A track's idler turns on a fixed axle, in oil, with a ball bearing and a seal at each side. Between each bearing and the fork leg beside it a ring is missing. It has to hold the bearing's place and give the seal something to run on.

The axle is 25.01 mm in diameter. From the outer face of the bearing's inner ring to the leg there are 10.5 mm. The seal turns with the idler, has three lips for a 30 mm shaft, and covers the stretch from 1 to 9 mm outside the bearing. It is pushed on from the leg's side after the ring is in place.

No oil may creep along the axle. In a turn the ring passes up to 1.5 kN of side load from bearing to leg. Speed is about 20 r/min, in gritty sewage. Yearly need: 240.

Seal lips in sewage need a smooth face that doesn't rust, so the ring is stainless 304, turned from bar, parted off and polished on its 30 mm outside.

The bore is 25.06 mm. That leaves 0.05 mm on the axle for retaining compound, which fixes the ring and closes the path for oil. The length is 10.4 mm, 0.1 mm less than the room, so the ring doesn't hold the legs apart.

The wall is 2.5 mm. A side load of 1.5 kN on the ring's 214 mm² is 7 MPa. The outer end has a 0.8 mm chamfer, over which the seal's lips slide without being cut. It begins 9.6 mm from the bearing, beyond the seal.

CAD program (OpenSCAD, mm):

```openscad
// Idler spacer.

$fn = 96;

SEAT_OVER = 0.005;
YOKE_HALF = 46.5;
YOKE_T = 8;
IDLER_SEAT = 13;
SPACER_WALL = 2.5;
B6205 = [25, 52, 15];

bearing = B6205;
room = YOKE_HALF - YOKE_T - IDLER_SEAT;

bore = bearing[0] / 2 + SEAT_OVER + 0.025;
outside = bearing[0] / 2 + SPACER_WALL;
length = room - bearing[2] - 0.1;
outside_chamfer = 0.8;
bore_chamfer = 0.3;

rotate_extrude()
    polygon([
        [bore, 0],
        [outside, 0],
        [outside, length - outside_chamfer],
        [outside - outside_chamfer, length],
        [bore + bore_chamfer, length],
        [bore, length - bore_chamfer]
    ]);
```
